A tendon closes the finger of a prosthetic hand; your spring has to open it again. It sits on the knuckle's 3 mm pin, in a space 7 mm across and 8.7 mm long. The joint turns from 0 to 90 degrees.

One leg bears on the palm, the other on the finger, each in a slot 1.5 mm wide that ends 9 mm from the pin's axis. The slot's back wall, which the leg presses on, lies 2.65 mm behind that axis. With the finger straight the two slots lie in line behind the pin, one running up the finger and one down into the palm. The index finger's slot is set 6 degrees back.

When the arm lies level, the heaviest finger's weight closes its knuckle with 7 N mm, and we want a clear margin over that at 0 degrees. At 90 degrees the spring should take no more than 45 N mm from the drive. Three go in each hand, 90 a year, for dry indoor use.

What matters is a flat torque curve in very little room, which calls for thin wire and many turns. I take 0.7 mm music wire, ten turns at 4.6 mm mean diameter. The rate is 206,000 × 0.7⁴ / (10.8 × 4.6 × 10) = 100 N mm a turn, or 0.28 N mm a degree.

With 43 degrees of wind at the straight finger it gives 12 N mm against the 7 of the weight; the index finger's keeps 37 degrees, or 10 N mm. At 90 degrees it reaches 37 N mm. The wire then sees about 1,090 MPa before the coil's curvature is counted, roughly half its strength.

The coil is 5.3 mm across and 8.1 mm long. Its 3.9 mm bore stays clear of the pin as it tightens, and 0.03 mm between turns keeps them from rubbing hard. The legs are straight and 8 mm long. The program draws the spring in the half-closed hand, 74 degrees tighter than free, so don't coil it to that shape: free, it has 9.88 turns, and the finger's leg leans 43 degrees back from the line of the palm's. To fit it, wind it by those 43 degrees, or 37 for the index finger, and hold it until the pin is in. It is wound right-handed, so closing the finger tightens it.

CAD program (build123d, mm):

```python
"""Knuckle spring, drawn as it sits in the half-closed hand: its legs 31 degrees out of line, wound 74 degrees from its free state.

The origin is on the pin's axis, in the middle of the coil: x along the pin, y toward the back of the hand, z up the straight finger.
"""

from collections import namedtuple
from build123d import *

LEG_L = 8
COIL_GAP = 0.03
Spring = namedtuple("Spring", "wire coil turns sits wound")
KNUCKLE_SPRING = Spring(0.7, 4.6, 10, 31, 74)


def coil_pitch(spring):
    return spring.wire + COIL_GAP


def coil_span(spring):
    """From the middle of one leg to that of the other."""
    return coil_pitch(spring) * (spring.turns + spring.sits / 360)


def at(frame, point):
    return (frame * Pos(Vector(point))).position


def leg_tips(spring):
    """The ends of a spring's legs, in its joint's frame."""
    half, r = coil_span(spring) / 2, spring.coil / 2
    return Vector(-half, r, -LEG_L), at(Rot(spring.sits, 0, 0), (half, r, LEG_L))


spring = KNUCKLE_SPRING

near, far = leg_tips(spring)
with BuildPart() as wire:
    coil = Plane.YZ.offset(near.X) * Edge.make_helix(coil_pitch(spring), coil_span(spring), spring.coil / 2)
    with BuildSketch(Plane(coil @ 0, z_dir=coil % 0)):
        Circle(spring.wire / 2)
    sweep(path=coil, is_frenet=True)
    for end, tip in zip(wire.faces().filter_by(GeomType.PLANE).sort_by(Axis.X), (near, far)):
        extrude(end, amount=LEG_L, dir=(tip - end.center()).normalized())

result = wire.part
```
